Datum: y forward from the hull's rear wall, z up from the ground, x from the middle.
- Closes the front of a tracked firefighting robot and takes the blows when it runs into things: about 920 kg at 1.5 m/s, or 1 kJ.
- Side walls: inner faces at x ±342.
- Floor plate: 4 mm thick, underside at z 150, front edge at y 1039.
- Insulation behind: its front face is at y 1291 above z 243. Below that it slopes down and back at 19.4° to the floor plate. The corner itself is free: the upright boards start at z 272, and the sloping ones stop 28 mm short of it.
- Outer skin ahead: inner face at y 1313, from z 474 up. It is fixed to the hull only at the rear, and here it slides up to 12 mm forward or back as it heats or cools against the hull. A seal lies over the top edge at z 567.
- Five round window mounts, 58 mm in diameter, at z 319 and x 0, ±95 and ±205.
- Surroundings up to 1000 °C, and water.
- Weight here is welcome, because it holds the nose down against the water jet.
- 60 a year.

The plate has to take a 1 kJ blow, and weight in the nose is wanted, so one thick piece does both jobs. It is 15 mm stainless 304, 684 mm wide, and weighs about 47 kg.

Laser cutting and a single 70.6° bend give wall and sloping underside without a weld along the chin, where blows land. The inside radius is 22.5 mm, 1.5 times the thickness.

The inner face follows the insulation, so all the extra thickness goes outward. The front face comes to y 1306. The price is at the bottom, where the lower edge hangs at z 140, 10 mm below the floor.

With the outer skin's inner face at y 1313, the gap in front is only 7 mm. When water cools the skin over a hot hull, it slides back by up to 12 mm and runs 5 mm into the plate. Clearing it here would take 8 mm off the plate, over half its thickness. The skin's designer is therefore asked to move its front 8 mm forward, to an inner face at y 1321, by letting the slope above it run on. This must be done before either is made. The gap is then 15 mm, and 3 mm are left with the skin fully back. The plate's top edge and the seal on it stay where they are.

The five holes are 58.4 mm, which leaves 0.2 mm all round for fitting and welding the window mounts. They end about 30 mm above the bend, only twice the thickness. A 15 mm plate is folded over a die about 120 mm wide, and the holes' edges lie over its opening, so folding would pull finished holes oval. The laser therefore cuts them to 50 mm only, and they are bored to 58.4 mm after folding.

CAD program (build123d, mm):

```python
"""Hull bow."""

from math import atan2, cos, degrees, radians, sin
from build123d import *

CUT = Mode.SUBTRACT


def polar(start, length, angle):
    return start[0] + length * cos(radians(angle)), start[1] + length * sin(radians(angle))


def heading(a, b):
    return degrees(atan2(b[1] - a[1], b[0] - a[0]))


def grid_of(xs, ys):
    return [(x, y) for x in xs for y in ys]


def inset(line, depth):
    """The line that runs at this depth to the right of the given one."""
    ways = [heading(a, b) for a, b in zip(line, line[1:])]
    out = []
    for point, before, after in zip(line, [ways[0], *ways], [*ways, ways[-1]]):
        half = ((after - before + 180) % 360 - 180) / 2
        out.append(polar(point, depth / cos(radians(half)), before + half - 90))
    return out


def level(a, b, height):
    """The point of the line through a and b at this height."""
    return a[0] + (b[0] - a[0]) * (height - a[1]) / (b[1] - a[1]), height


def outline(points, radius=0):
    """A face with these corners."""
    area = sum(a[0] * b[1] - b[0] * a[1] for a, b in zip(points, [*points[1:], points[0]]))
    with BuildSketch(mode=Mode.PRIVATE) as sketch:
        Polygon(*(points if area > 0 else points[::-1]), align=None)
        if radius:
            fillet(sketch.vertices(), radius)
    return sketch.sketch


def folded(line, thickness):
    """Section of a folded sheet: metal to the right of the line, inside radius 1.5 thicknesses."""
    inner, ways = 1.5 * thickness, [heading(a, b) for a, b in zip(line, line[1:])]
    back = inset(line, thickness)
    with BuildSketch(mode=Mode.PRIVATE) as sketch:
        add(outline([*line, *back[::-1]]))
        for k in range(1, len(line) - 1):
            right = (ways[k] - ways[k - 1]) % 360 > 180
            for corner, radius in ((line[k], inner + thickness * right), (back[k], inner + thickness * (not right))):
                fillet(sketch.vertices().sort_by_distance((*corner, 0))[0], radius)
    return sketch.sketch


def facing_back(y):
    """The plane at y for sketches in (x, z); its normal points to the rear."""
    return Plane.XZ.offset(-y)


HULL_X, SIDE_T, BELLY_T = 350, 8, 4
HOLD_X = HULL_X - SIDE_T
FLOOR_Z, DECK_Z, SKIN = 150, 662, 2
NOSE_LINE = [(1180, DECK_Z), (1212, 600), (1315, 570), (1318, 474)]  # outer skin, before its front moves 8 forward; only its slope counts here
BOW_Y = 1295
RIM_GAP = 6.5
RIM_LINE = inset([(0, DECK_Z), *NOSE_LINE[:3]], SKIN + RIM_GAP)
BOW_TOP = level(*[point[::-1] for point in RIM_LINE[2:]], BOW_Y)[0]
CHIN, TOE = (BOW_Y, 240), (1040, FLOOR_Z)
HULL_LINE = [(BOW_Y, BOW_TOP), CHIN, TOE, (0, FLOOR_Z), RIM_LINE[0]]
BOW_T = 15  # bow and glacis take the blows
BOW_LINE = inset(HULL_LINE[:3], BELLY_T - BOW_T)
BOW_FACE = BOW_LINE[0][0]
PORTS = grid_of((-95, 95, -205, 205, 0), (319,))
PORT_D = 58

with BuildPart() as bow:
    with BuildSketch(Plane.YZ):
        add(folded(BOW_LINE, BOW_T))
    extrude(amount=HOLD_X, both=True)
    with BuildSketch(facing_back(BOW_FACE)):
        with Locations(*PORTS):
            Circle(PORT_D / 2 + 0.2)
    extrude(amount=BOW_T, mode=CUT)

result = bow.part
```
